A delivery robot's removable cabin stands on this floor, and the robot's lifting deck picks it up from below. Cabin and goods weigh about 42 kg.

Take the deck's centre and upper face as datum, x to the right, y to the rear. Four holding magnets, 35 mm across and 7 mm high, stand at x ±125, y ±120; the floor rests on them and must be held by them. Two pointed pins of 19.8 mm stand at y -185 and y 160. A central cone, 134.6 mm in radius at floor level and 121 mm at its top, must find the cabin from 15 mm aside. A switch plunger at (138, 153) has to be pressed.

The cabin's frame is welded on top; its outermost corners are at (±166, -148). A rear frame is screwed down at (±22, 193) with M4. A connector with a 30 x 14 mm body sits at (68, 191), its M3 screws 21 mm to each side. Indoor use, 3,000 a year.

The magnets settle the material: the floor has to be steel. A flat 3 mm DC01 ring, laser-cut, gives them a face to hold and the frame an edge to be welded to. It is powder-coated with the frame.

The outside is 448 mm across. The frame's front corners lie at a radius of 222 mm, just inside the ring's 224 mm. The central hole is 272 mm, so its edge is 15 mm outside the cone's top and catches it from that far aside, then runs about 1.4 mm clear of the cone's side.

The rear pin enters a round 20.3 mm hole, which fixes the position. The front pin enters a slot 24 mm long and 20.3 mm wide, so an error in the pins' pitch cannot jam them while the angle is still held. Turned back to front, the holes miss the pins by 25 mm.

M4 clinch nuts take the rear frame's screws, and the connector's M3 threads are tapped straight into the sheet.

The part in build123d (millimetres):

```python
"""Cabin floor. The deck's upper face, the brief's datum, lies at z = 370 here."""

from build123d import *

SIDES = (-1, 1)
BRACKET = 3
CLINCH_HOLE = {3: 4.2, 4: 5.4, 5: 6.4}


def pair(x, y):
    return [(s * x, y) for s in SIDES]


def shifted(points, by):
    return [(x + by[0], y + by[1]) for x, y in points]


DECK_Z = 370
DECK_R = 224
FLOOR_HOLE = 272
PINS, PIN_D = [(0, -185), (0, 160)], 20
MAGNET_H = 7
COUPLER, COUPLER_HOLES, COUPLER_CUT = (68, 191), pair(21, 0), (31, 15)
FLOOR_TOP = DECK_Z + MAGNET_H + BRACKET
BACK_FRAME_FEET = pair(22, 193)


def level(z):
    return Plane.XY.offset(z)


def blocks(plane, centres, w, h, height, r=0, mode=Mode.ADD):
    with BuildSketch(plane) as sketch:
        with Locations(*centres):
            RectangleRounded(w, h, r) if r else Rectangle(w, h)
    return extrude(sketch.sketch, height, dir=plane.z_dir, mode=mode)


def discs(plane, centres, d, height, mode=Mode.ADD):
    with BuildSketch(plane) as sketch:
        with Locations(*centres):
            Circle(d / 2)
    return extrude(sketch.sketch, height, dir=plane.z_dir, mode=mode)


def holes(plane, centres, d, depth):
    """Holes that go in against the plane's normal."""
    discs(plane, centres, d, -depth, Mode.SUBTRACT)


def windows(plane, centres, w, h, depth, r=0):
    blocks(plane, centres, w, h, -depth, r, Mode.SUBTRACT)


ORIGIN = [(0, 0)]

top = level(FLOOR_TOP)
with BuildPart() as part:
    discs(top, ORIGIN, 2 * DECK_R, -BRACKET)
    holes(top, ORIGIN, FLOOR_HOLE, BRACKET)
    holes(top, PINS[1:], PIN_D + 0.3, BRACKET)
    with BuildSketch(top):  # a slot for the front pin takes up the error in pitch
        with Locations(PINS[0]):
            SlotOverall(PIN_D + 4, PIN_D + 0.3, rotation=90)
    extrude(amount=-BRACKET, mode=Mode.SUBTRACT)
    holes(top, BACK_FRAME_FEET, CLINCH_HOLE[4], BRACKET)
    holes(top, shifted(COUPLER_HOLES, COUPLER), 3, BRACKET)
    windows(top, [COUPLER], *COUPLER_CUT, BRACKET, 1)

result = part.part
```
